One long pinion joins two outer wheels to a larger gear that turns between them. Measure from its middle, along its shaft, the same to both sides.

- Shaft: fixed steel dowel, 2 mm, greased.
- Driven gear: 42 teeth, module 0.5, 20°, profile shift −0.3, 13.5 mm away, face from −2 to +2 mm.
- Outer wheels: acetal, each with a bore from 3.5 to 5.5 mm. The bores have twelve grooves, 5.5 mm inside and 6.36 mm over the grooves, in the form of module 0.5 teeth. The wheels must stop at 3.5 mm.
- Case bosses at 6.15 mm limit the length; leave 0.15 mm of float at each end.

At a blocked drive the tooth force on the driven gear is 81 N. Normal speed is 90 rpm. We'll make ten a year.

A 13.5 mm centre distance with 42 teeth leaves twelve for the pinion. Twelve standard teeth would be undercut by the hob; a profile shift of 0.298 is the least that avoids it, so I use +0.3 against the gear's −0.3.

81 N on a 4 mm face comes to roughly 120 MPa at the roots. Acetal is out, and brass takes it and runs well on a greased steel dowel. Between the 2.03 mm bore and the tooth roots there's 1.5 mm of metal.

The teeth are hobbed from end to end in one pass. Beyond 3.5 mm on each side their tips are turned down to 6.4 mm, so the same teeth serve as splines for the outer wheels. Where the full 7.3 mm teeth begin, they form the shoulder that stops each wheel.

Overall length is 12 mm, which leaves the 0.15 mm of float at each end. Small lead-ins help the wheels on.

The part in CadQuery (millimetres):

```python
"""Pinion. It meshes with the output gear in its middle, and has a seat and a shoulder for a twin gear at each end."""

import math
import cadquery as cq


def polar(radius, angle):
    return radius * math.cos(math.radians(angle)), radius * math.sin(math.radians(angle))


MODULE = 0.5
PRESSURE_ANGLE = 20
BACKLASH = 0.05  # taken off each gear's teeth
PINION_TEETH = 12
SHIFT = 0.3  # profile shift, plus on the pinions and minus on their wheels
SHAFT_D = 2
RUNNING_PLAY = 0.03
RUNNING_BORE = SHAFT_D + RUNNING_PLAY  # turns on the fixed dowel
MIDDLE_FACE = 4  # output gear, in the middle plane
SIDE_GAP = 1  # beside each twin gear: 0.7 is left at full float, and 0.3 with every size at its limit
TWIN_GAP = MIDDLE_FACE + 2 * SIDE_GAP
TWIN_RECESS = 0.5
PINION_HALF = 6
SEAT_D = 6.4
TWIN_SHOULDER = TWIN_GAP / 2 + TWIN_RECESS
LEAD_IN = 0.3


def gear_tip_r(teeth, shift=0):
    return MODULE * (teeth / 2 + 1 + shift)


def half_tooth(r, teeth, shift=0):
    """Half the angle that an involute tooth spans at radius r."""
    alpha = math.radians(PRESSURE_ANGLE)
    pitch_r = MODULE * teeth / 2
    at = math.acos(min(pitch_r * math.cos(alpha) / r, 1))
    thick = (math.pi / 2 + 2 * shift * math.tan(alpha)) / teeth - BACKLASH / 2 / pitch_r
    return math.degrees(thick + math.tan(alpha) - alpha - math.tan(at) + at)


def gear_outline(teeth, shift=0):
    """Involute teeth; the first stands on +x."""
    base_r = MODULE * teeth / 2 * math.cos(math.radians(PRESSURE_ANGLE))
    tip_r = gear_tip_r(teeth, shift)
    root_r = tip_r - 2.25 * MODULE
    start_r = max(base_r, root_r)
    mid_r = (start_r + tip_r) / 2
    start, mid, top = (half_tooth(r, teeth, shift) for r in (start_r, mid_r, tip_r))
    outline = cq.Workplane("XY").moveTo(*polar(root_r, -start))
    for k in range(teeth):
        a = 360 * k / teeth
        if start_r > root_r:
            outline = outline.lineTo(*polar(start_r, a - start))
        outline = (
            outline.threePointArc(polar(mid_r, a - mid), polar(tip_r, a - top))
            .threePointArc(polar(tip_r, a), polar(tip_r, a + top))
            .threePointArc(polar(mid_r, a + mid), polar(start_r, a + start))
        )
        if start_r > root_r:
            outline = outline.lineTo(*polar(root_r, a + start))
        outline = outline.threePointArc(polar(root_r, a + 180 / teeth), polar(root_r, a + 360 / teeth - start))
    return outline.close()


def sleeve(bore, *outside):
    """Revolves a profile of (radius, z), from its low end up, round a bore with a lead-in at each end."""
    r, low, high = bore / 2, outside[0][1], outside[-1][1]
    return (
        cq.Workplane("XZ")
        .polyline([(r, low + LEAD_IN), (r + LEAD_IN, low), *outside, (r + LEAD_IN, high), (r, high - LEAD_IN)])
        .close()
        .revolve(360, (0, 0, 0), (0, 1, 0))
    )


seat, tip = SEAT_D / 2, gear_tip_r(PINION_TEETH, SHIFT)
end = (tip + LEAD_IN, TWIN_SHOULDER), (seat, TWIN_SHOULDER), (seat, PINION_HALF - LEAD_IN), (seat - LEAD_IN, PINION_HALF)
pinion = (
    gear_outline(PINION_TEETH, SHIFT)
    .extrude(PINION_HALF, both=True)
    .intersect(sleeve(RUNNING_BORE, *((r, -z) for r, z in reversed(end)), *end))
)

result = pinion
```
